Under the port plate of a pump's air valve, one seal must keep five air passages apart at up to 7 bar, in air that can carry oil and water. From the centre of the plate's middle slot, in mm, the plate has 5.5 × 14 slots at 0 and 12 to each side, and 3 mm pilot holes 17 back at 0 and 11 to each side; the two middle openings share the exhaust, and the other four each have their own passage. In the block below, the side slots are 8 × 14 and the side pilot holes 3, at the same places; the exhaust is a slot 8 wide from 7 forward to 18 back, with a 12 mm bore at 14 back. The seal lies in a recess in the block 1.25 deep, 18.5 to each side, 11 forward and 24.5 back, with 4.5 corner radii, while the 3.8 thick stainless plate is screwed down onto metal beside it by four M3 screws at 21 to each side and 11 forward and back; 5,000 pumps a year take one each.

One flat piece can separate all five passages if it has a window for each. It is cut with a steel-rule die from 1.5 mm nitrile sheet, which stands up to oil in the air.

The plate closes on metal, so the recess alone sets the squeeze: 1.5 to 1.25 mm, or 17%. Narrow webs of soft rubber keep the force low, because a wide pad could bow the thin plate that the slides run on. The webs are 3.1 to 3.8 mm wide, still enough to cut and handle.

The middle window, 10 × 28.5 mm, takes in both exhaust openings. Each side has one 6.4 mm wide window for the chamber slot and another for the pilot hole, with a 3.5 mm web between them. The windows are larger than the plate's openings, so the rubber stays clear of them. It overhangs the block's wider side slots by 0.8 mm and the exhaust bore by up to 1 mm, which still leaves every web at least 2.3 mm of metal to seal on.

The outline is 0.2 mm smaller than the recess all round, which gives the squeezed rubber somewhere to go.

The model, in FreeCAD:

```python
"""Plate seal. Narrow webs of 60 Shore, which squeeze without bending the plate.."""

import FreeCAD as App
import Part
from FreeCAD import Vector

SEAL_T = 1.5
SEAL_PLAY = 0.2
CAVITY_Y = (-17, 24.5)
CAVITY_R = 4.5
grown = lambda length, ys, radius, by: (length + 2 * by, (ys[0] - by, ys[1] + by), radius + by)
PLATE_RECESS = (37, (-11, CAVITY_Y[1]), CAVITY_R)
PLATE_SEAL = grown(*PLATE_RECESS, -SEAL_PLAY)
SEAL_WINDOWS = [(0, (10, (-7.5, 21), 1.5)), *[(x, (6.4, ys, 1.5)) for x in (-12, 12) for ys in ((-7.5, 10.5), (14, 21))]]  # x and outline


def panel(length, ys, radius):
    """A rounded rectangle, centred in x, between two values of y."""
    box = Part.makeBox(length, ys[1] - ys[0], SEAL_T, Vector(-length / 2, ys[0], 0))
    return box.makeFillet(radius, [e for e in box.Edges if e.BoundBox.ZLength > SEAL_T / 2])


windows = [panel(*window).translated(Vector(x, 0, 0)) for x, window in SEAL_WINDOWS]
result = panel(*PLATE_SEAL).cut(windows)
Part.show(result)
```
